A robot's column turns through a full circle. Just past it, a lug pushes a steel block along a rod, until an energy absorber on the block's end meets a wall. Design that absorber, one for each end of the block.

- Rod: Ø45, through the absorber's whole length.
- From the block's end face to the wall: 120 mm at mid position. The first 40 mm must stay free travel.
- Room round the rod: Ø76 where the absorber deforms.
- Driven against the wall at the axis's peak torque, it bears 31 kN and must not yield.
- Runaway at full speed with load: 8.7 kJ, once; then it is renewed.
- The force should have no high first peak.
- Greasy, indoors. 400 a year.

The rod runs through the middle, so a round tube that folds along it is the natural absorber, and the rod keeps it from buckling sideways. S355 tube is sawn to length and drilled.

The travel leaves 120 − 40 = 80 mm of length. A tube folds by about 72%, some 58 mm, so the mean force must be near 8,700 / 54 = 160 kN. A tube of Ø52 with a 3 mm wall is estimated to fold at that, to be proved by a drop test. Its Ø46 bore slides over the rod, and 12 mm all round is left for the folds.

Under that torque the 460 mm² section sees 31,000 / 460 = 67 MPa; even across the holes it is 85.

Four 8 mm holes, 12 mm from the free end, weaken one ring. The first fold starts there and needs no more force than the rest.

The part in CadQuery (millimetres):

```python
"""Slide tube. Four holes start the first fold, so that it takes no more force than the others"""

import cadquery as cq

SLIDE_TUBE = (52, 3, 80)

outside, wall, length = SLIDE_TUBE

tube = cq.Workplane("XY").circle(outside / 2).circle(outside / 2 - wall).extrude(length)

starters = [
    cq.Workplane(plane, origin=(0, 0, length - 12)).circle(8 / 2).extrude(outside, both=True)
    for plane in ("YZ", "XZ")
]

result = tube.cut(starters[0]).cut(starters[1])
```
